We need the conductor between a screw terminal and its plug socket, in a DIN rail surge protector. y counts from the module's middle, z from the base floor.

At y 33.5 an M6 screw with a 4.8 mm tip presses on its top with 3.75 kN. A steel cage, 9.2 mm wide inside, pulls the wire against its underside at z 13.9. A busbar bridge joined to it, on 2 mm thick legs centred at y 27.5 and 39.5, can press as hard. The socket's foot, 8 mm wide, sits at y 16, z 2.5, between walls 8.4 mm apart.

The way up is free from y 22.4 to 27.6. At one end the floor rises at 45°, from y 21.2 to 25, and the same bar must fit both ends.

A surge brings 156,000 A²s. Air is -40 to 70 °C. Each protector takes two, so 100,000 a year.

The screw sets this bar's strength, and the surge hardly matters. The tip presses with 3,750 / 18.1 mm² = 207 MPa, so I use hard-rolled brass. Its poorer conductivity costs little: 156,000 A²s × 62 nΩ m / ((20 mm²)² × 3.2 J/cm³K) is about 8 K per surge. How the bar bends under a clamped busbar is to be tested.

The section is 8 x 2.5 mm. That width fits the socket's foot, leaves 0.2 mm a side between the walls and passes through the cage. The thickness puts the foot at z 2.5 with the bar lying on the floor.

From the terminal the bar drops at y 23.9, then slopes at 45° to the foot. A square corner there would run into the rising floor; the slope clears it by 0.4 mm. The outer end stops at y 40.5, flush with the bridge's outer leg.

At 100,000 a year it's blanked and bent in a progressive die. The bends have a 2 mm inner radius, 0.8 of the thickness, for the hard strip. Tin plate protects the contact faces.

The model, in build123d:

```python
"""Current bar. Here z counts from 7.5 mm below the base floor."""

from cmath import phase
from math import cos
from build123d import *

DRAFT = 0.5
RAIL_Z = 6.5
MOUTH_Z = (13.5, 22)
MOUTH_Y = 40.5
FLOOR_Z = RAIL_Z + 1
OPENING = 7.9
BAR_T, BAR_W, BAR_R, BAR_Z = 2.5, 8, 2, MOUTH_Z[0] + OPENING
BAR_LINE = [(MOUTH_Y, BAR_Z + BAR_T / 2), (23.9, BAR_Z + BAR_T / 2), (23.9, 12.55), (20.1, FLOOR_Z + BAR_T / 2), (14, FLOOR_Z + BAR_T / 2)]
PLANES = {"x": Plane.YZ, "y": Plane.XZ, "z": Plane.XY}


def pad(axis, start, end, outline, taper=DRAFT, mode=Mode.ADD):
    """Sketches corners (u, v, radius) across an axis and extrudes them from start to end, narrowing by the draft."""
    way = Vector(*(float(axis == a) for a in "xyz"))
    area = sum(a[0] * b[1] - a[1] * b[0] for a, b in zip(outline, outline[1:] + outline[:1]))
    with BuildSketch(Plane(way * start, PLANES[axis].x_dir, PLANES[axis].z_dir)) as sketch:
        Polygon(*[p[:2] for p in outline[::1 if area > 0 else -1]], align=None)  # anticlockwise, also when mirrored
        for u, v, r in (p for p in outline if p[2:] and p[2]):
            fillet(sketch.vertices().sort_by_distance((u, v, 0))[0], r)
    return extrude(sketch.sketch, amount=abs(end - start), dir=way * (end - start), taper=taper, mode=mode)


def band(line, t, r):
    """The outline of a strip of thickness t that is bent along a centre line with the inner radius r."""
    points = [complex(*p) for p in line]
    ways = [(b - a) / abs(b - a) for a, b in zip(points, points[1:])]
    edges = {1: [], -1: []}
    for p, a, b in zip(points, ways[:1] + ways, ways + ways[-1:]):
        turn = round(phase(b / a), 9)
        for side in edges:
            q = p + side * 1j * (a + b) / abs(a + b) * t / 2 / cos(turn / 2)
            edges[side].append((q.real, q.imag, 0 if not turn else r if turn * side > 0 else r + t))
    return edges[1] + edges[-1][::-1]


with BuildPart() as bar:
    pad("x", -BAR_W / 2, BAR_W / 2, band(BAR_LINE, BAR_T, BAR_R), 0)

result = bar.part
```
